Wanted: a hidden seat for a round acrylic light on a robot's curved chest, so that no fastener shows outside.

All depths are measured inward from the chest's outer face, on the light's axis.

- The chest is a 3 mm ABS skin, curved R330 about an upright axis, with a 122.6 mm round window.
- The light's body, 122 mm across, passes through. Its flat flange, 150 mm across, must seat square to the axis at a depth of 18 mm.
- Three 2.9 mm tapping screws come from behind on a 138 mm circle, one at the top. They enter 6.4 mm past the flange's seat.
- Horizontal grooves in the skin begin 70 mm below the axis; stay above them.
- Load: light and lamp board, well under 0.5 kg, and a hand on the light, 60 N.
- Yearly need: 100.

The job is to turn a curved wall into a flat seat. The gap to fill shrinks from about 15 mm on the upright centre line to 8 mm at the sides. Printing in PA12 powder gives that saddle shape without a tool.

The holder is a ring with a 122.6 mm bore, the same as the window, and 134 mm outside. Its lowest edge is therefore 67 mm below the axis, just above the grooves. The front follows the skin's inner face with 0.1 mm left for adhesive, and the bond runs all round, so when a hand pushes the light inward, the pull on the bond is spread round the window.

Three round ears of 12 mm carry the screws on their 138 mm circle. The pilot holes are 2.3 mm wide and 7.5 mm deep, enough for the 6.4 mm of screw. At the two lower ears the part is about 9.4 mm thick, so more than 1.5 mm stays closed in front.

The part in CadQuery (millimetres):

```python
"""Ring holder."""

import cadquery as cq

WALL = 3
BOND = 0.1
TORSO_FRONT_R = 330
RING_D = 122
RING_PROUD = 3
RING_L = 21
RING_PCD = 138

RING_BACK = RING_PROUD - RING_L


def make_ring_holder():
    back = cq.Workplane("XY", origin=(0, 0, RING_BACK))
    screws = back.polarArray(RING_PCD / 2, 90, 360, 3)

    # The inner face of the torso's front, upright along y
    skin = (
        cq.Workplane("XZ", origin=(0, 0, -TORSO_FRONT_R))
        .circle(TORSO_FRONT_R - WALL - BOND)
        .extrude(RING_D, both=True)
    )

    return (
        back.circle(RING_D / 2 + 6)
        .extrude(-RING_BACK)
        .union(screws.circle(6).extrude(-RING_BACK))
        .cut(back.circle(RING_D / 2 + 0.3).extrude(-RING_BACK))
        .intersect(skin)
        .cut(screws.circle(2.3 / 2).extrude(7.5))
    )


result = make_ring_holder()
```
